A short mast carries a 0.55 kg satellite receiver on the thin plastic deck of a survey boat. A plate under the mast's foot must spread its load, and it also gives three deck fittings a firm seat.

Datum: mast axis, x to starboard, y forward.
- Mast foot: 60 mm across, four M4 screws on a 50 mm circle at 45 degrees.
- Deck: flat, 3 mm thick. M4 screws at x ±38, y -100 and 96.
- Cable gland M12 at (70, -90), vent M12 at (-22, -78), battery vent M20 at (0, 93).
- Room: bottle openings 119 mm across at (±116, -6); a hatch rim from y -119 aft; an antenna socket from y 125 forward.
- Load: 3 g on the receiver, 16 N at 180 mm above the deck, any direction.
- Outdoors, wet. 150 a year.

The mast's moment is 16 x 0.18 = 2.9 N m. Four screws on a 50 mm circle would put that into a small patch of 3 mm plastic, so the plate takes it out to screws 196 mm apart fore and aft, and 76 mm across. In 3 mm 5052 aluminium it is as thick as the deck and far stiffer.

The neighbours draw the outline. Between the bottle openings there are 113 mm, so the body is 104 mm wide. It runs from y -112 to 110, between the hatch rim and the antenna socket. The gland at x 70 lies outside that width, so the aft 42 mm widens to 176 mm, still clear of the bottles.

Screw holes are 4.5 mm, and the fittings get 12.2 and 20.5 mm. All corners have an 8 mm radius. The plate is laser-cut and powder coated against weather. The two 12.2 mm holes are plugged while it is coated: 0.08 mm of powder a side would leave 12.04 mm, too tight for an M12 fitting.

All eleven holes go on through the deck, the mast foot's four too, and the fittings' rings seal only on top of the plate. So the plate is bedded on the deck in polyurethane sealant, and so are its screws.

The model, in build123d:

```python
"""Mast plate."""

import math
from build123d import *

CLEAR = {3: 3.4, 4: 4.5, 5: 5.5}  # ISO 273
FITTING_HOLE = 12.2
LARGE_HOLE = 20.5
PLATE_T, PLATE_W, PLATE_FORE, PLATE_AFT, WING_W, WING_L, PLATE_R = 3, 104, 110, -112, 176, 42, 8
PLATE_SCREWS = [(x, y) for x in (-38, 38) for y in (-100, 96)]
PLATE_GLAND, PLATE_VENT = (70, -90), (-22, -78)
PLATE_RELIEF = (0, 93)  # the battery bay's own vent, ahead of the main bulkhead
FOOT_SCREWS_D = 50


def cos(degrees):
    return math.cos(math.radians(degrees))


def sin(degrees):
    return math.sin(math.radians(degrees))


def circle_of(diameter, count, start=0):
    return [(diameter / 2 * cos(start + 360 * k / count), diameter / 2 * sin(start + 360 * k / count)) for k in range(count)]


FOOT_HOLES = circle_of(FOOT_SCREWS_D, 4, 45)

with BuildPart() as mast_plate:
    with BuildSketch() as outline:
        with Locations((0, PLATE_AFT)):
            Rectangle(PLATE_W, PLATE_FORE - PLATE_AFT, align=(Align.CENTER, Align.MIN))
            Rectangle(WING_W, WING_L, align=(Align.CENTER, Align.MIN))
        fillet(outline.vertices(), PLATE_R)
        with Locations(*FOOT_HOLES, *PLATE_SCREWS):
            Circle(CLEAR[4] / 2, mode=Mode.SUBTRACT)
        with Locations(PLATE_GLAND, PLATE_VENT):
            Circle(FITTING_HOLE / 2, mode=Mode.SUBTRACT)
        with Locations(PLATE_RELIEF):
            Circle(LARGE_HOLE / 2, mode=Mode.SUBTRACT)
    extrude(amount=PLATE_T)

result = mast_plate.part
```
